Each end of a driverless vehicle has a recess in its top edge for an emergency stop button, and this part is the bottom of that recess. Measured from the button's axis, the recess wall is a U of 1.5 mm steel sheet with a 22 mm inner radius, its legs running straight to the outer shell. The shell's inner face is 21.5 mm away and bowed to a radius of 558.5 mm. From the level of the floor's top face upward the shell is cut away 44 mm wide, so the recess is open toward the vehicle's end. The button has a 16 mm thread, a 21 mm collar above and a nut below. People hit it hard, say with 200 N, and the recess must stay tight and stiff. 400 pieces a year, for indoor use.

Wall and shell are both thin steel, so a steel floor can be welded to both and make one cup, shut toward the vehicle's inside and open only at the top and at the vehicle's end. I cut it by laser from 2 mm DC01; it needs no bend.

The outline follows the U at a 27 mm radius. That puts its edge 3.5 mm outside the wall, a ledge for the weld. The fourth side is cut to the shell's own bow, so it meets the sheet without a gap to fill.

A 16.2 mm hole takes the button. Treated as a plain strip across the 44 mm recess, with 27.8 mm of width left beside the hole, the plate sees 200 x 44 / 4 = 2.2 Nm and about 119 MPa. It is really held all round, so the true stress is lower. It is powder-coated together with the welded bodywork.

The part in build123d (millimetres):

```python
"""Well floor. The origin is on the ground under the vehicle's middle: the button's axis stands at x = 219, y = 0, and the floor's top face lies at z = 253."""

from functools import cache
from math import asin, atan2, cos, degrees, hypot, radians, sin
from build123d import *

HALF_LENGTH = 242
HALF_WIDTH = 152
END_R = 560
CORNER_R = 18
SHELL_THICK = 1.5
CORNER_FLAT = 2  # between the bow and each corner
WELL_X, WELL_R, WELL_Z, WELL_FLOOR_THICK = 219, 22, 253, 2
PANEL_HOLE = 16.2
END_CENTRE = HALF_LENGTH - END_R


def polar(r, angle):
    return r * cos(radians(angle)), r * sin(radians(angle))


BOW_ANGLE = degrees(asin((HALF_WIDTH - CORNER_R) / hypot(END_R - CORNER_R, CORNER_FLAT)) - atan2(CORNER_FLAT, END_R - CORNER_R))
CORNER_X = END_CENTRE + polar(END_R - CORNER_R, BOW_ANGLE)[0] - polar(CORNER_FLAT, BOW_ANGLE)[1]
CORNER_Y = HALF_WIDTH - CORNER_R


def body_outline(inset=0):
    """The plan of the body: straight sides, bowed ends, round corners."""
    bow = Vector(END_CENTRE, 0) + Vector(polar(END_R - inset, BOW_ANGLE))
    corner = Vector(CORNER_X, CORNER_Y) + Vector(polar(CORNER_R - inset, BOW_ANGLE))
    side = Vector(CORNER_X, HALF_WIDTH - inset)
    with BuildSketch() as outline:
        with BuildLine():
            Line(bow, corner)
            RadiusArc(corner, side, inset - CORNER_R)
            mirror(about=Plane.XZ)
            ThreePointArc(bow, (HALF_LENGTH - inset, 0), (bow.X, -bow.Y))
            mirror(about=Plane.YZ)
            Line(side, (-side.X, side.Y))
            Line((side.X, -side.Y), (-side.X, -side.Y))
        make_face()
    return outline.sketch


def well_outline(r):
    with BuildSketch() as well:
        with Locations((WELL_X + WELL_R, 0)):
            SlotCenterToCenter(2 * WELL_R, 2 * r)
    return well.sketch


@cache
def make_well_floor():
    with BuildPart() as floor:
        with BuildSketch(Plane.XY.offset(WELL_Z - WELL_FLOOR_THICK)):
            add(well_outline(WELL_R + 5))
            add(body_outline(SHELL_THICK), mode=Mode.INTERSECT)
            with Locations((WELL_X, 0)):
                Circle(PANEL_HOLE / 2, mode=Mode.SUBTRACT)
        extrude(amount=WELL_FLOOR_THICK)
    return floor.part


result = make_well_floor()
```
